Ten free wheels on a small indoor tracked robot each turn on one of these, eight on sprung arms and two as track idlers, so 20,000 are needed a year. One end stands on a flat face and is held by an M4 screw from behind that enters 6 to 7.5 mm; from that face, the wheel's two bearings (4 mm bore, inner rings 5.1 mm across) occupy 12.4 to 33.6 mm, and the wheel must come off from the free end with a small key. The worst load is 70 N across an idler, midway between its bearings at 23 mm, when a motor stalls against a jammed track.

A shaft held at one end and sized by bending is a turned part, and stainless 303 cuts freely and needs no plating.

The journal is 3.99 mm, a sliding fit in the bearings. Its highest stress is at the shoulder: 70 x 10.6 / 6.2 mm³ = 119 MPa, about half the steel's yield. The body is 6 mm across. Even round its M4 thread it sees only 70 x 23 / 17 mm³ = 95 MPa.

Just before the bearing the body steps down to 5 mm for 0.6 mm, so it touches the inner ring and not the shield. The M4 hole is drilled 10.8 mm deep and ends short of the shoulder, which leaves the journal solid where it bends most.

At 34 mm long, the axle gives the bearings 0.4 mm of end play for the tolerances of the wheel. An M2 thread in the tip takes a screw and washer that retain the wheel.

The part in CadQuery (millimetres):

```python
"""Axle."""

import cadquery as cq

SHEET = 2  # deck, side plates, arms and discs
LEAD_IN = 0.3
PLATE_X = 47  # inner face of a side plate
PLATE_OUT = PLATE_X + SHEET
ARM_GAP = 2  # the flanges of bush and hub
ARM_X = PLATE_OUT + ARM_GAP
TRACK_X = 76
WHEEL_PILLAR = 16
DISC_IN, DISC_OUT = TRACK_X - WHEEL_PILLAR / 2 - SHEET, TRACK_X + WHEEL_PILLAR / 2 + SHEET  # outside faces
BEARING_BORE = 4
BEARING_FLANGE_W = 0.6
AXLE_X = ARM_X + SHEET
AXLE_D, AXLE_STEP_D, AXLE_STEP_L = 6, 5, 0.6
AXLE_SHOULDER = DISC_IN - BEARING_FLANGE_W - AXLE_X
JOURNAL_D, WHEEL_END_PLAY = BEARING_BORE - 0.01, 0.4  # a sliding fit; the play takes up the pillars' and discs' tolerances
AXLE_L = DISC_OUT + BEARING_FLANGE_W + WHEEL_END_PLAY - AXLE_X
AXLE_ROOT_TAP, AXLE_TIP_TAP = (4, 0.7, 8.7, 10.8), (2, 0.4, 5.5, 7)  # thread, pitch, tapped and drilled depth


def blind_hole(tap):
    """A tapped or reamed hole at its full diameter, with the drill's hole and point below it."""
    d, pitch, tapped, drilled = tap
    core = (d - pitch) / 2
    return (
        cq.Workplane("XZ")
        .polyline([(0, 0), (0, -drilled - 0.6 * core), (core, -drilled), (core, -tapped), (d / 2, -tapped), (d / 2, 0)])
        .close()
        .revolve(360, (0, 0), (0, 1))
    )


root_hole = blind_hole(AXLE_ROOT_TAP).rotate((0, 0, 0), (1, 0, 0), 180)
tip_hole = blind_hole(AXLE_TIP_TAP).translate((0, 0, AXLE_L))
axle = (
    cq.Workplane("XY")
    .circle(AXLE_D / 2)
    .extrude(AXLE_SHOULDER - AXLE_STEP_L)
    .faces(">Z")
    .workplane()
    .circle(AXLE_STEP_D / 2)  # bears on the inner ring only
    .extrude(AXLE_STEP_L)
    .faces(">Z")
    .workplane()
    .circle(JOURNAL_D / 2)
    .extrude(AXLE_L - AXLE_SHOULDER)
    .faces(">Z")
    .edges()
    .chamfer(LEAD_IN)
    .cut(root_hole)
    .cut(tip_hole)
)

result = axle
```
